Needed: the housing for an 8 mm bore air cylinder, 5,000 a year, under 28 g, within 15 × 24 × 55 mm. Depths run from the front face along the bore's axis.

- A brass cover screws in: M9.5 × 0.5 thread at 4 to 6.6 mm, nose at 7.1 mm. Its 10.92 mm pilot, with a 1 mm O-ring, bears on a ledge at 3 mm.
- The retracted piston ends at 46 mm. Its tail, 6 mm across, reaches forward to 44.7 mm; its seal lies at 41.6 to 43.2 mm and is 8.4 mm across when free.
- M3 side bolts at 3 and 44.5 mm, 8 mm from the axis; or two M3 end bolts 7 mm apart.
- Mounting edge 11 mm from the axis; two M3 air ports on the opposite face.
- One 4 mm round switch with a 2.8 mm rib slides in beside the ports.
- Proof 1.05 MPa; metal end blows of 885 N.

Room for the switch decides the section. Its 4.25 mm slot takes one side of the port face, with a 3 mm mouth for the rib, and the M3 ports move 3 mm to the other side. An aluminium extrusion, 13 × 21 mm, forms the slot at no machining cost and keeps the mass down.

The bore is cut blind, with a 2 mm rear wall. The piston's blow bends it to about 3 × 885 / (2π × 2²) = 106 MPa at most at its edge.

Each port ends in a 1 mm drilling, so the seal never meets a large hole. The rear drilling opens over the piston's tail. The front one opens in the thread's 9 mm core, which clears the free seal and leaves room for a thin sleeve over the thread at assembly.

The 11 mm seat leaves 0.75 mm of wall under the label recess, and 0.5 mm at its flared mouth. That is the price of the narrow body.

The model, in CadQuery:

```python
"""Body 8. z runs forward from the rear face, so a depth from the front face is 48 - z; +x points toward the ports."""

import math
import cadquery as cq

BREAK = 0.2  # small chamfers
LEAD_ANGLE = 30  # lead-ins that a seal passes, to the axis
EDGE_R = 0.5  # long edges of the extrusions
RECESS_DEPTH = 0.25  # label recess with 45 degree flanks
SLOT_D = 4.25  # takes the standard 4 mm round (C-slot) cylinder switch, at the extrusion's tolerance
HOLE_CHAMFER = 0.25
REAM_STOCK = 0.2  # on the diameter
REAM_SHORT = 0.5
FLOOR = 2  # rear wall of the blind bore
CORD_LEAD = 0.25  # the mouth of the cover O-ring's seat is wider than the stretched ring


class Small:
    """The 8 mm bore."""

    BORE = 8
    # body
    WIDTH, HEIGHT, LENGTH = 13, 21, 48
    FOOT = 11
    TOP = HEIGHT - FOOT
    RECESS = 8.5
    SLOT_X, SLOT_Y, SLOT_MOUTH = 7.9, 3.4, 3  # one switch slot, open to the port face; its mouth clears the switch's 2.8 rib
    HOLE_D, HOLE_X, AXIAL_PITCH = 3.3, 8, 7  # for M3 bolts
    CROSS_FIRST, CROSS_PITCH = 3, 41.5
    PORT, PORT_PITCH, PORT_THREAD, PORT_DEPTH = 3, 0.5, 3.5, 4.5  # M3 x 0.5 air ports
    PORT_FRONT, PORT_REAR, PORT_Y = 6, 3.5, -3
    PASSAGE, PASSAGE_BACK = 1, 0.7  # the drilling into the bore, set back from the port's middle
    SEAT_D, SEAT_DEPTH = 11, 3  # pilots the boss and seals on its O-ring; the cover is screwed down on its floor
    CORD_SEAT = SEAT_D
    THREAD, THREAD_PITCH = 9.5, 0.5  # M9.5 x 0.5 for the cover; its 9 mm core takes a fitting sleeve round the piston seal
    THREAD_DEPTH, STEP_DEPTH = 7.35, 8.2  # tapped 1.5 pitches past the cover's thread; the core hole
    BORE_LEAD = 0.45


S = Small
# sizes that follow from the above
S.AXIAL_HOLES = [(-S.HOLE_X, side * S.AXIAL_PITCH / 2) for side in (-1, 1)]
S.CROSS_Z = [S.LENGTH - S.CROSS_FIRST, S.LENGTH - S.CROSS_FIRST - S.CROSS_PITCH]
S.PORT_Z = [S.LENGTH - S.PORT_FRONT, S.PORT_REAR]


def slope_length(rise, angle=LEAD_ANGLE):
    """The length along the axis of a lead-in that rises so far."""
    return rise / math.tan(math.radians(angle))


def extrusion(S):
    """The extrusion: a block with its switch slots and a label recess in each broad face."""
    block = (
        cq.Workplane("XY")
        .moveTo(S.TOP - S.HEIGHT / 2, 0)
        .rect(S.HEIGHT, S.WIDTH)
        .extrude(S.LENGTH)
        .edges("|Z")
        .fillet(EDGE_R)
    )
    slot = (
        cq.Workplane("XY")
        .moveTo(S.SLOT_X, S.SLOT_Y)
        .circle(SLOT_D / 2)
        .extrude(S.LENGTH)
        .moveTo(S.SLOT_X + SLOT_D / 2, S.SLOT_Y)
        .rect(SLOT_D, S.SLOT_MOUTH)
        .extrude(S.LENGTH)
    )
    lips = cq.selectors.BoxSelector(
        (S.SLOT_X, S.SLOT_Y - S.SLOT_MOUTH / 2 - 0.1, 0),
        (S.TOP + 0.1, S.SLOT_Y + S.SLOT_MOUTH / 2 + 0.1, S.LENGTH),
    )
    block = block.cut(slot).edges("|Z").edges(lips).fillet(BREAK)
    outer, inner = (S.RECESS + RECESS_DEPTH) / 2, (S.RECESS - RECESS_DEPTH) / 2
    for side in (-1, 1):
        face = side * S.WIDTH / 2
        floor = face - side * RECESS_DEPTH
        recess = (
            cq.Workplane("XY")
            .polyline([(-outer, face), (outer, face), (inner, floor), (-inner, floor)])
            .close()
            .extrude(S.LENGTH)
        )
        block = block.cut(recess)
    return block


def lead_in(d, rise, z):
    """The cone that eases a seal into a bore of diameter d, from that height down."""
    length = slope_length(rise)
    return cq.Workplane(obj=cq.Solid.makeCone(d / 2, d / 2 + rise, length, cq.Vector(0, 0, z - length)))


def bored_block(S):
    """The blind bore, the cover's seat, four mounting holes and two ports."""
    front = cq.Workplane("XY", origin=(0, 0, S.LENGTH))
    rear = cq.Workplane(cq.Plane((0, 0, 0), (1, 0, 0), (0, 0, -1)))
    csk_d = S.HOLE_D + 2 * HOLE_CHAMFER
    block = (
        extrusion(S)
        .copyWorkplane(front)
        .pushPoints([(0, 0)])
        .hole(S.BORE - REAM_STOCK, S.LENGTH - FLOOR)
        .pushPoints([(0, 0)])
        .hole(S.BORE, S.LENGTH - FLOOR - REAM_SHORT)
        .pushPoints([(0, 0)])
        .hole(S.SEAT_D, S.SEAT_DEPTH)
        .cut(lead_in(S.BORE, S.BORE_LEAD, S.LENGTH - S.STEP_DEPTH))
    )
    for end in (front, rear):  # axial holes
        block = block.copyWorkplane(end).pushPoints(S.AXIAL_HOLES).cskHole(S.HOLE_D, csk_d, 90, S.LENGTH / 2)
    for z in S.CROSS_Z:  # cross holes
        for side in (-1, 1):
            flank = cq.Workplane(cq.Plane((-S.HOLE_X, side * S.WIDTH / 2, z), (1, 0, 0), (0, side, 0)))
            block = block.copyWorkplane(flank).pushPoints([(0, 0)]).cskHole(S.HOLE_D, csk_d, 90, S.WIDTH / 2)
    for z in S.PORT_Z:  # ports: thread, core hole, and the drilling into the bore
        block = (
            block.copyWorkplane(cq.Workplane("YZ", origin=(S.TOP, S.PORT_Y, z)))
            .pushPoints([(0, 0)])
            .cskHole(S.PORT, S.PORT + 2 * HOLE_CHAMFER, 90, S.PORT_THREAD)
            .pushPoints([(0, 0)])
            .hole(S.PORT - S.PORT_PITCH, S.PORT_DEPTH)
            .pushPoints([(0, -S.PASSAGE_BACK)])
            .hole(S.PASSAGE, S.TOP)
        )
    return block


body = (
    bored_block(S)
    .cut(lead_in(S.CORD_SEAT, CORD_LEAD, S.LENGTH))
    .copyWorkplane(cq.Workplane("XY", origin=(0, 0, S.LENGTH)))
    .pushPoints([(0, 0)])
    .hole(S.THREAD, S.THREAD_DEPTH)
    .pushPoints([(0, 0)])
    .hole(S.THREAD - S.THREAD_PITCH, S.STEP_DEPTH)
)

result = body
```
